- Guides the iron plunger of a breaker's magnetic release, and insulates the winding from the iron.
- Datum z = 0: inner face of the front yoke leg, on the coil's axis.
- Fixed core: flange Ø7.5 from z = 0 to 1, seat Ø6.49 from 1 to 3, then tapering to Ø6. The seat must hold it during assembly.
- Plunger: Ø6, 11 mm long. At rest its rear end is at z = 18.8, pressed back with 1.4 N; it moves 2.8 mm forward and must never bind.
- Winding: bore Ø8.3.
- Rear yoke leg: hole Ø8.3 from z = 17 to 18.5. The tube enters through it, front end first.
- Housing rib at z = 19.9.
- 2,000,000 a year.

Iron inside and copper outside leave a ring little more than 1 mm thick, which must insulate and also be a smooth bearing. A moulded cup in PBT-GF30 V0 does both in one piece.

It starts against the core's flange at z = 1 and ends at 19.8, just short of the rib. The closed end is 1 mm thick, and its inner face at 18.8 is the plunger's rest.

The first 2 mm of the bore are straight at Ø6.45 and grip the core's seat by 0.04 mm. Beyond that the bore tapers by 0.5° a side so that the core pin draws out. It is narrowest at the closed end, Ø6.17, which still leaves the plunger 0.17 mm.

Outside, the largest diameter, 8.2, lies at z = 18.8, where the mould parts. From there the tube narrows to about 7.8 at its mouth, so it enters yoke and winding easily. The wall runs from 0.7 to 1 mm.

CAD program (build123d, mm):

```python
"""Coil tube."""

from build123d import *

DRAFT = 0.6
TUBE_D = 8.2
TUBE_BORE = 6.45
TUBE_END = 1
CORE_L = 4.9
FLANGE_T = 1
CORE_SEAT = 3
AIR_GAP = 2.9
ARMATURE_L = 11
TUBE_L = CORE_L + AIR_GAP + ARMATURE_L + TUBE_END
CUT = Mode.SUBTRACT


def disc(d, at=(0, 0)):
    return Face(Wire.make_circle(d / 2, Plane(Vector(at))))


def block(face, start, end, draft=0, plane=Plane.XY):
    """A face drawn out from start to end along the plane's normal; with draft it narrows on the way."""
    way = plane.z_dir * (end - start)
    solid = Solid.extrude(plane.offset(start) * face, way)
    walls = [f for f in solid.faces() if abs(f.normal_at().dot(plane.z_dir)) < 0.5]
    return solid.draft(walls, Plane(plane.z_dir * start, z_dir=way), draft) if draft else solid


def prism(face, start, end, draft=0, mode=Mode.ADD, plane=Plane.XY):
    add(block(face, start, end, draft, plane), mode=mode)


with BuildPart() as tube:
    for end in (FLANGE_T, TUBE_L):
        prism(disc(TUBE_D), TUBE_L - TUBE_END, end, DRAFT)
    prism(disc(TUBE_BORE), 0, CORE_SEAT, mode=CUT)
    prism(disc(TUBE_BORE), CORE_SEAT, TUBE_L - TUBE_END, 0.5, CUT)

result = tube.part
```
